Three of these gears sit in each knee drive, between a 12-tooth sun (module 0.5, profile shift +0.3) and a fixed ring of 72 teeth cut to match. Their axes lie 10.5 mm from the sun's.

Each turns on a hardened 4 mm pin with a 4 × 7 × 7 mm needle cage that has no outer ring. Hardened washers bound it at heights 0 and 7 mm. The carrier's pocket has a radius of 8.4 mm about the pin.

At peak, sun and ring each push with 280 N, so the needles carry 560 N. The gear turns on its pin at up to about 350 rpm, in grease, both ways. With two drives in a product, we use 12,000 a year.

Teeth follow from the neighbours: (72 − 12) / 2 = 30. A shift of −0.3 cancels the sun's and keeps the 10.5 mm centres.

The needles run directly in the bore, so the bore must be as hard as a bearing race. That calls for case-hardened 16MnCr5, with a 7.01 mm bore ground after hardening. Under its case the steel keeps a tough core, which the teeth need: sun and ring load opposite flanks, so each tooth bends both ways in every turn.

The gear is 6.9 mm wide, which leaves 0.1 mm between the washers. Its tips are 15.7 mm across and clear the pocket by 0.55 mm. From the tooth roots to the bore there is 3.2 mm of steel, so the rim stays round under the needles. With plain faces and a through bore, it can be hobbed in a stack or singly.

CAD program (CadQuery, mm):

```python
"""Planet. Height 0, the lower washer's face, is at z = 11 here, and the upper washer's face at z = 18."""

import math
import cadquery as cq

MODULE = 0.5
PLANET_TEETH = 30
SHIFT = 0.3
BACKLASH = 0.04
GEAR_Z = (11, 18)
CAGE_D = 7


def polar(r, angle):
    return (r * math.cos(math.radians(angle)), r * math.sin(math.radians(angle)))


def flanks(teeth, shift, thinning, low, high):
    """For each involute tooth, three points up one flank and three down the other. A tooth is centred on +X."""
    pitch, pressure = MODULE * teeth / 2, math.radians(20)
    base, involute = pitch * math.cos(pressure), lambda a: math.tan(a) - a
    at_pitch = (MODULE * (math.pi / 2 + 2 * shift * math.tan(pressure)) - thinning) / (2 * pitch)
    half = lambda r: math.degrees(at_pitch + involute(pressure) - involute(math.acos(min(base / r, 1))))
    radii = [low, (max(low, base) + high) / 2, high]
    return [[polar(r, k * 360 / teeth + way * half(r)) for r in radii[::-way]] for k in range(teeth) for way in (-1, 1)]


def gear(teeth, shift):
    pitch = MODULE * teeth / 2
    root = pitch + MODULE * (shift - 1.25)
    sides = flanks(teeth, shift, BACKLASH, root + 0.3 * MODULE, pitch + MODULE * (shift + 1))
    profile = cq.Workplane("XY").moveTo(*sides[0][0])
    for k, (up, down, following) in enumerate(zip(sides[::2], sides[1::2], sides[2::2] + sides[:1])):
        profile = (
            profile.threePointArc(up[1], up[2])
            .lineTo(*down[0])
            .threePointArc(down[1], down[2])
            .threePointArc(polar(root, (k + 0.5) * 360 / teeth), following[0])
        )
    return profile.close()


RACE_D = CAGE_D + 0.01  # G6: on an h5 pin the needles have 0.005 to 0.02 of play

result = (
    gear(PLANET_TEETH, -SHIFT)
    .extrude(GEAR_Z[1] - GEAR_Z[0] - 0.1)
    .translate((0, 0, GEAR_Z[0] + 0.05))
    .faces(">Z")
    .workplane(origin=(0, 0, 0))
    .hole(RACE_D)
)
```
